Two air muscles pull down on the front of a left thigh brace with 1.72 kN together, and this part takes that pull to the two uprights. Heights are from the knee axis. The uprights are 5 mm thick and 26 mm wide, with outer faces 125 mm apart. The muscles' pin lies 87 mm ahead of them at 267 mm, 6 mm outward of the middle, on an anchor with two M5 threads 12 mm above and below it. A plastic cover lies over this part: its lower edge arches to 238 mm in front, and its top falls from 300 mm outside to 210 mm at the inner upright. The anchor's foot stands on this part through a window in the cover, 25 mm behind the pin. Cover and strap rivets, 5 mm, pass the outer upright at 156, 205 and 250 mm, and one sits 28 mm forward at 280 mm. Two strap posts with M4 threads stand 18 mm ahead of the inner upright at 156 and 190 mm. Twenty a year.

The pull acts 87 mm ahead of the uprights, so it twists the joints as well as loading them. The inner upright takes 45% of it, or 67 N·m. Three rivets there, at 156, 176 and 196 mm, put 40 mm between the outer two, which then carry 1.7 kN each: 86 MPa in a 5 mm rivet. The outer side has two of its own, at 174 and 232 mm, and shares the three that also hold cover and strap.

I cut the band from 4 mm 7075-T6, roll it to the thigh and paint it black. Laser and rolls suit a part that changes with every wearer.

It follows the cover's outline 2 mm inside the edge, so no metal shows. Its own rivets are upset flush into countersinks on the outside, and the cover lies flat over them. The strap posts' M4 screws are sunk on the leg side.

The model, in CadQuery:

```python
"""Left anchor band.

x runs outward from midway between the uprights, y or v to the rear from their middle line, z or w up from the knee axis. The shell is the plastic cover.
"""

import math
import cadquery as cq

OUT = {"inner": -1, "outer": 1}
THIGH_X, THIGH_HALF = 96, 60
BAR_T = 5
SHELL_T, SHELL_FRONT, SHELL_R = 4, 66, 45
ANCHOR_BAND_T, ANCHOR_BAND_INSET = 4, 2
SHELL_OUTLINE = [(-124, 145, 8), (-88, 145, 30), (-28, 230, 40), (10, 238, 60), (73, 231, 20), (101, 192, 20), (102, 145, 8), (124, 145, 8),
                 (124, 272, 15), (96, 299, 25), (-36, 301, 35), (-82, 218, 30), (-124, 206, 10)]
SHELL_RIVETS, ANCHOR_RIVETS = (205, 250), {"inner": (156, 176, 196), "outer": (174, 232)}  # the band's own rivets grip metal only
RIVET_HOLE = 5.1
RIVET_SINK, M4_SINK = 7.5, 9  # a flush rivet is upset into a countersink
SINKS = {"sink": (RIVET_SINK, 1), "screw": (M4_SINK, -1)}  # countersinks in bent sheet: across, and on which of its faces
THIGH_STRAPS = {"upper": (-28, 280, 190), "lower": (0, 156, 156)}  # v and w of the outer rivet, w of the inner screw
POST_V = -18
MUSCLE_X = 102
ANCHOR_SCREW = {"upper": 12, "lower": 7}
UPPER_ANCHOR_W = 267
CLEAR, EDGE = {4: 4.5, 5: 5.5, 6: 6.6}, 0.3  # clearance holes, and how far a countersink's cone runs on past the sheet's face

SHELL_HALF = THIGH_HALF + BAR_T / 2 + ANCHOR_BAND_T + SHELL_T / 2
BEND_X, BEND_V = SHELL_HALF - SHELL_R, SHELL_R - (SHELL_FRONT - SHELL_T / 2)  # the outer bend's axis
BAND_R = SHELL_R - (SHELL_T + ANCHOR_BAND_T) / 2  # to the middle of the band's sheet
BEND_END = BEND_X + BAND_R * math.pi / 2  # length round the band from the front's middle to the end of a bend
SHELL_SIDE = BEND_X + SHELL_R * math.pi / 2 - BEND_V  # length round from the front's middle to an upright


def rounded(corners):
    """A face inside corners (x, y, radius)."""
    face = cq.Face.makeFromWires(cq.Wire.makePolygon([cq.Vector(x, y, 0) for x, y, _ in corners], close=True))
    for x, y, radius in corners:
        corner = min(face.Vertices(), key=lambda v: math.hypot(v.X - x, v.Y - y))
        face = face.fillet2D(radius, [corner])
    return face


def to_layer(s):
    """Where a length round the shell from the front's middle falls on the band."""
    bend = min(max(abs(s) - BEND_X, 0), SHELL_R * math.pi / 2)
    return math.copysign(abs(s) - bend * (1 - BAND_R / SHELL_R), s)


def spot(s, w=0):
    """The sheet's plane at s: x along the course, y along the bends."""
    heading = math.copysign(min(max(abs(s) - BEND_X, 0) / BAND_R, math.pi / 2), s)
    x = min(max(s, -BEND_X), BEND_X) + BAND_R * math.sin(heading)
    v = BEND_V - BAND_R * math.cos(heading) + max(abs(s) - BEND_END, 0)
    return cq.Plane(
        origin=(x, v, w),
        xDir=(math.cos(heading), math.sin(heading), 0),
        normal=(math.sin(heading), -math.cos(heading), 0),
    )


def section(flat, s):
    """The outline's extent across the sheet at s, a little thicker than the sheet."""
    line = cq.Edge.makeLine(cq.Vector(s, -1000, 0), cq.Vector(s, 1000, 0))
    ends = [v.Y for v in flat.intersect(line).Vertices()]
    low, high, z = min(ends), max(ends), ANCHOR_BAND_T / 2 + 0.5
    plane = spot(s)
    corners = [(0, low, -z), (0, high, -z), (0, high, z), (0, low, z)]
    return cq.Wire.makePolygon([plane.toWorldCoords(c) for c in corners], close=True)


def fold(flat):
    """The flat outline, bent round the front of the leg."""
    t, parts = ANCHOR_BAND_T, []
    plate = cq.Solid.extrudeLinear(flat, cq.Vector(0, 0, t)).moved(cq.Location((0, 0, -t / 2)))

    # the straights: inner side, front and outer side
    for low, high in ((-BEND_END - 80, -BEND_END), (-BEND_X, BEND_X), (BEND_END, BEND_END + 80)):
        middle, run = (low + high) / 2, high - low
        window = cq.Solid.makeBox(run, 1000, 4 * t, cq.Vector(-run / 2, 0, -2 * t))
        straight = plate.moved(cq.Location((-middle, 0, 0))).intersect(window)
        parts += straight.moved(cq.Location(spot(middle))).Solids()

    # the bends
    count = round((BEND_END - BEND_X) / 3)
    for x, start in ((-BEND_X, -BEND_END), (BEND_X, BEND_X)):
        rows = [section(flat, start + (BEND_END - BEND_X) * k / count) for k in range(count + 1)]
        wall = (
            cq.Workplane(cq.Plane(origin=(x, BEND_V, 0), xDir=(0, 1, 0), normal=(0, 0, 1)))
            .circle(BAND_R + t / 2)
            .circle(BAND_R - t / 2)
            .extrude(400)
        )
        parts += wall.val().intersect(cq.Solid.makeLoft(rows)).Solids()

    return parts[0].fuse(*parts[1:], tol=1e-4).clean()


SHELL_HOLES = [(SHELL_SIDE + v, w, RIVET_HOLE) for v, w, _ in THIGH_STRAPS.values()] + [(SHELL_SIDE, w, RIVET_HOLE) for w in SHELL_RIVETS]
STRAP_HOLES = [(-SHELL_SIDE - POST_V, strap[2]) for strap in THIGH_STRAPS.values()]
ANCHOR_HOLES = [(MUSCLE_X - THIGH_X, UPPER_ANCHOR_W + way * ANCHOR_SCREW["upper"], CLEAR[5]) for way in (-1, 1)]
OWN_HOLES = [(*at, CLEAR[4], "screw") for at in STRAP_HOLES] + [
    (OUT[bar] * SHELL_SIDE, w, RIVET_HOLE, "sink") for bar in OUT for w in ANCHOR_RIVETS[bar]
]

# carries the muscles' pull to both uprights
edge = rounded([(to_layer(s), w, r) for s, w, r in SHELL_OUTLINE])
outline = cq.Face.makeFromWires(edge.outerWire().offset2D(-ANCHOR_BAND_INSET)[0])
band = cq.Workplane(obj=fold(outline))

for s, w, d, *finish in SHELL_HOLES + ANCHOR_HOLES + OWN_HOLES:
    plane = spot(to_layer(s), w)
    depth = ANCHOR_BAND_T + 0.15
    band = band.cut(cq.Workplane(plane).workplane(offset=-depth / 2).circle(d / 2).extrude(depth))
    for wide, face in (SINKS[kind] for kind in finish):
        height = (wide - d) / 2 + EDGE
        tip = plane.toWorldCoords((0, 0, face * (ANCHOR_BAND_T / 2 + EDGE - height)))
        band = band.cut(cq.Workplane(obj=cq.Solid.makeCone(d / 2, wide / 2 + EDGE, height, tip, plane.zDir * face)))

result = band
```
